Four RF transistors in a water-cooled generator need a path for their heat into an aluminium cold plate. This part lies between them and the plate. Places are from the plate's midline and from the line on which the transistors sit.

- Transistors: flanges 34 x 12 mm, centred 22 and 66 mm to each side, long side across. Each has two M3 screws 28 mm apart, which go on into threads in the plate.
- Heat: up to 250 W from each. Lose no more than 10 K between flange and plate, grease not counted.
- Amplifier board: its near face is 6 mm from the plate and must be level with the transistors' seats.
- Drivers: they shed heat through that face, 26 mm ahead of the line. M3 screws in line with the transistors' own press the board down there.
- Board posts stand 44 mm ahead of the line. Live coil legs come through the board 27 mm behind it.
- 800 a year, in dry indoor air.

With 250 W through a flange of only 34 x 12 mm, the metal right below it matters most. Through 6 mm of copper the drop is 250 x 0.006 / (390 x 0.000408) = 9.4 K, even if the heat didn't spread at all. In aluminium at 167 W/mK it would be 22 K, so I use copper, milled flat on both faces and nickel-plated.

The thickness of 6 mm follows from the board's height. The transistors and the board's near face then sit on one level, and the drivers can press on the same surface.

One bar, 176 x 48 mm, serves all four transistors and their drivers. On the plate it spans about five times the area of the four flanges. It reaches 5 mm past the outer flanges, and it stays 15 mm from the live coil legs' centres.

Sixteen plain 3.4 mm holes, in two rows of eight, let the M3 screws pass into the plate. The bar itself needs no threads.

CAD program (CadQuery, mm):

```python
"""Heat spreader, drawn about its own middle: the transistors' line is at y = 12, ahead is -Y, and z = 0 lies on the plate."""

import cadquery as cq

CLEAR = {2.5: 2.9, 3: 3.4, 4: 4.5, 5: 5.5}
TUBE_R = 22
LANES = [k * TUBE_R for k in (-3, -1, 1, 3)]
LOW_POST = 6
SPREADER = (176, 48, LOW_POST)
SPREADER_SHIFT = 12
FET_HOLES = [(-14, 0), (14, 0)]
FET_SCREWS = [(lane + x, y) for lane in LANES for x, y in FET_HOLES]
DRIVER_SCREWS = [(x, -26) for x, _ in FET_SCREWS]

SPREADER_SCREWS = FET_SCREWS + DRIVER_SCREWS

spreader = (
    cq.Workplane("XY")
    .box(*SPREADER, centered=(True, True, False))
    .faces(">Z")
    .workplane(origin=(0, SPREADER_SHIFT, 0))
    .pushPoints(SPREADER_SCREWS)
    .hole(CLEAR[3])
)

result = spreader
```
